Design the holder for the pilot's camera in the nose of a survey drone. The camera looks out through a window, and its tilt is set once, at assembly.

Datum: the centre of an opening in a box beam, on the beam's inner face. Forward is toward the nose.

- The beam is 30 mm deep. The opening goes right through it, 31 mm wide and 22 mm high with 4 mm corners.
- The holder goes in from the inner side, and must come out that way for service.
- The inner face has M3 threads 23 mm to either side of the datum.
- The camera's tilt axis lies 41.6 mm forward, level with the datum.
- The camera body is 19 x 19 mm and 16 mm long, weighs 9 g, and has an M2 thread in the middle of each side.
- Landing shock 25 g, so 2.2 N; rotor vibration at 63 Hz.
- -40 to +45 °C; 50 a year.

The camera sits beyond a beam but has to be fitted from behind it, so the holder is a sled that passes through the opening. Two cheeks, a floor between them and two ears make one piece, sintered in PA12, as 50 a year justify no tool.

- **Cheeks:** 2.5 mm thick and 19.4 mm apart, which leaves 0.2 mm on each side of the camera. Outside they measure 24.4 x 20 mm, which passes the 31 x 22 mm opening. They taper to 11 mm high at the tip, with a 2.2 mm hole on the tilt axis for the camera's screws.
- **Floor:** 2 mm thick. It ends 12 mm behind the tilt axis, so its nearest edge is 14.4 mm away. The camera's rear corner swings at 12.4 mm, so the floor clears it at any tilt. The 22 mm opening sets the limit: the camera stands 21.5 mm high at 10° of tilt and 22.1 mm at 13°, so its tilt must stay within 10° for the sled to go straight in and out.
- **Ears:** 2 mm thick and 56 mm across, flat on the beam's inner face, with 3.4 mm holes over the M3 threads. Two screws free the whole sled.

The 2.2 N load is slight; the trough shape is there for stiffness against vibration.

The part in build123d (millimetres):

```python
"""Camera cradle. The origin is the craft's centre and the nose points to -y; the brief's datum lies at (0, -131.4, 0)."""

import math
from build123d import *

M2_CLEAR = 2.2
M3_CLEAR = 3.2
CAMERA_W, CAMERA_Y, CAMERA_L, CHEEK_T = 19, -173, 16, 2.5
SLED_H, SLED_T, SLED_SCREW_X, SLED_EAR = 20, 2, 23, 5  # the camera rides on a sled in the nose
BEAM_W = 30
SLANTED_CORNER_R = 169
CROSS_Y = SLANTED_CORNER_R * math.sin(math.radians(60))
SLED_Y = CROSS_Y - BEAM_W / 2
DOWN = (Align.CENTER, Align.CENTER, Align.MAX)
CUT = Mode.SUBTRACT
CHEEK_X = CAMERA_W / 2 + 0.2


def sled(way, tip, nose_top, floor_z, floor_to):
    """Two cheeks with a floor between them, which reach through a cross beam's window to the nose (-1) or the tail (1); their ears are screwed to the beam."""
    low, root = -SLED_H / 2, SLED_Y - SLED_T
    with BuildPart() as part:
        for x in (CHEEK_X, -CHEEK_X - CHEEK_T):
            with BuildSketch(Plane.YZ.offset(x)):
                Polygon(*[(way * y, z) for y, z in ((root, low), (CROSS_Y + BEAM_W / 2, low), (tip, low / 2), (tip, nose_top), (CROSS_Y + BEAM_W / 2, nose_top),
                                                    (root, -low))][::way], align=None)
            extrude(amount=CHEEK_T)
        with Locations((0, way * (SLED_Y + floor_to) / 2, floor_z)):
            Box(2 * CHEEK_X, floor_to - SLED_Y, SLED_T, align=DOWN)
        with BuildSketch(Plane.XZ.offset(-way * (SLED_Y - SLED_T / 2))):
            RectangleRounded(2 * (SLED_SCREW_X + SLED_EAR), SLED_H, 3)
            Rectangle(2 * CHEEK_X, SLED_H, mode=CUT)
            with GridLocations(2 * SLED_SCREW_X, 0, 2, 1):
                Circle(M3_CLEAR / 2 + 0.1, mode=CUT)
        extrude(amount=SLED_T / 2, both=True)
    return part.part


with BuildPart() as cradle:
    add(sled(-1, CAMERA_L / 2 - CAMERA_Y, 6, SLED_T - SLED_H / 2, -CAMERA_Y - CAMERA_L / 2 - 4))
    with Locations((0, CAMERA_Y, 0)):
        Cylinder(M2_CLEAR / 2, 2 * CAMERA_W, rotation=(0, 90, 0), mode=CUT)

result = cradle.part
```
